When a pole of our contactor opens, its arc has to leave the fixed contact and run up into a chute. This part is the runner. It also carries the contact and joins it to the blowout coil: 250 A continuous, 2 kA at a hard break.

Datum: the coil's axis, with x up the panel and z out from it.

- Coil: 70 mm outside. Its tail lies against x −38, with an M6 thread at z −27.
- Fixed contact: 25 mm wide, on the low side at x −44, M8 bolt at z 2. It is changed in service and presses with 59 N.
- Base: seats at z −46, M6 bolts from behind at x −62 and 21. The base ends at x 35.
- Insulating key on the upper foot: front face of the foot at z −40, two M3 screws from behind at x 28, 14 mm apart. The key reaches up to x 38, with a 4 mm bevel on its upper rear edge.
- Chute: a slot 31 mm wide whose edge is at z 41; its leg passes at x 44.1.

Warm, dusty air. 2,000 a year.

Current, arc and contact all meet here, so the horn is one strip of tinned copper, 25 × 6 mm, bent into an arch over the coil. At 250 A that is 250 / 150 = 1.7 A/mm².

The arch is 88 mm wide outside and leaves 3 mm beside the coil and 2 mm over it. Its top corners have a 36 mm outside radius, so the arc finds no sharp corner on its way over the top. The top stands at z 43, 2 mm inside the chute's slot, with 3 mm free on each side.

The lower foot turns outward. The upper one turns in under the arch, because the base ends at x 35 and an outward foot would hang in the air. Both feet are tapped M6 for the bolts from behind.

The contact's hole is tapped M10 × 1 for a steel insert with an M8 thread, since a thread in bare copper would wear with each contact change. The key's screw holes are countersunk from below, so the foot still lies flat. The key lies flat on the foot too: the bend there has a 4 mm inside radius and starts at x 34, just where the key's 4 mm bevel does. With the usual radius for copper, its own thickness of 6 mm, the bend would start at x 32, and at x 34 the copper would already have risen 6 − √(6² − 2²) = 0.3 mm under the key. The strip is bent soft, since harder copper could crack at the tighter radius.

The part in build123d (millimetres):

```python
"""Fixed horn."""

from build123d import *

def place(x, z, angle=0, y=0):
    """A frame in the side view, its x axis raised by angle."""
    return Location((x, y, z), (0, -angle, 0))


def seat(x, z, angle, y=0):
    """A screw's seat whose axis points along angle in the side view."""
    return place(x, z, angle - 90, y)


CLEAR = {3: 3.4, 5: 5.5, 6: 6.6, 8: 9, 10: 11, 16: 17.5}  # ISO 273 clearance holes
SUNK = 2.24  # ISO 10642 head, in diameters
INSERT = {"Strap insert": (5, 8, 1, 10), "Line insert": (6, 10, 1.5, 14), "Contact insert": (8, 10, 1, 6)}  # thread, outer thread, its pitch, length
BAR_W = 25
HORN_T, HORN_X, HORN_TOP, HORN_R, HORN_FOOT_Z, HORN_FEET, HORN_BOLTS = 6, 44, 43, 30, -46, (-73, 13), (-62, 21)
FIXED_T = 8
FIXED_BOLT = 2
TURN_R = 28
KEY_SCREW = (28, 7)
KEY_BEVEL = 4


def bend_radii(line, t, r):
    """The radius at each corner of a line that has metal of thickness t on its left, bent to r inside."""
    legs = [Vector(b) - Vector(a) for a, b in zip(line, line[1:])]
    radii = r if isinstance(r, tuple) else [r] * (len(legs) - 1)
    return [inside + t * (a.cross(b).Z > 0) for a, b, inside in zip(legs, legs[1:], radii)]


def bent(line, t, r, width, plane=Plane.XZ):
    """A strip bent along line, which is its right-hand face; the width lies evenly about the plane."""
    with BuildPart() as strip:
        with BuildSketch(plane):
            with BuildLine():
                FilletPolyline(*line, radius=bend_radii(line, t, r))
                offset(amount=t, side=Side.LEFT)
            make_face()
        extrude(amount=width / 2, both=True)
    return strip.part


def about(width, middle=0):
    return (middle - width / 2, middle + width / 2)


HORN_LINE = [(HORN_FEET[1], HORN_FOOT_Z), (HORN_X, HORN_FOOT_Z), (HORN_X, HORN_TOP), (-HORN_X, HORN_TOP),
             (-HORN_X, HORN_FOOT_Z + HORN_T), (HORN_FEET[0], HORN_FOOT_Z + HORN_T)]
HORN_RADII = (KEY_BEVEL, HORN_R, HORN_R, HORN_T)  # inside; the first bend starts where the key's bevel does, so the key lies flat
FIXED_SEAT = seat(-HORN_X - FIXED_T, FIXED_BOLT, 180)
COIL_SEAT = seat(-HORN_X, 1 - TURN_R, 180)
KEY_SEATS = [seat(KEY_SCREW[0], HORN_FOOT_Z, -90, y) for y in about(2 * KEY_SCREW[1])]

with BuildPart() as horn:
    add(bent(HORN_LINE, HORN_T, HORN_RADII, BAR_W))
    with Locations(*[(x, 0, HORN_FOOT_Z + HORN_T) for x in HORN_BOLTS]):
        Hole(6 / 2, HORN_T)
    with Locations(FIXED_SEAT):
        Hole(INSERT["Contact insert"][1] / 2, FIXED_T + HORN_T + 1)
    with Locations(COIL_SEAT):
        Hole(CLEAR[6] / 2, HORN_T)
    with Locations(*KEY_SEATS):
        CounterSinkHole(CLEAR[3] / 2, 3 * SUNK / 2, HORN_T, 90)

result = horn.part
```
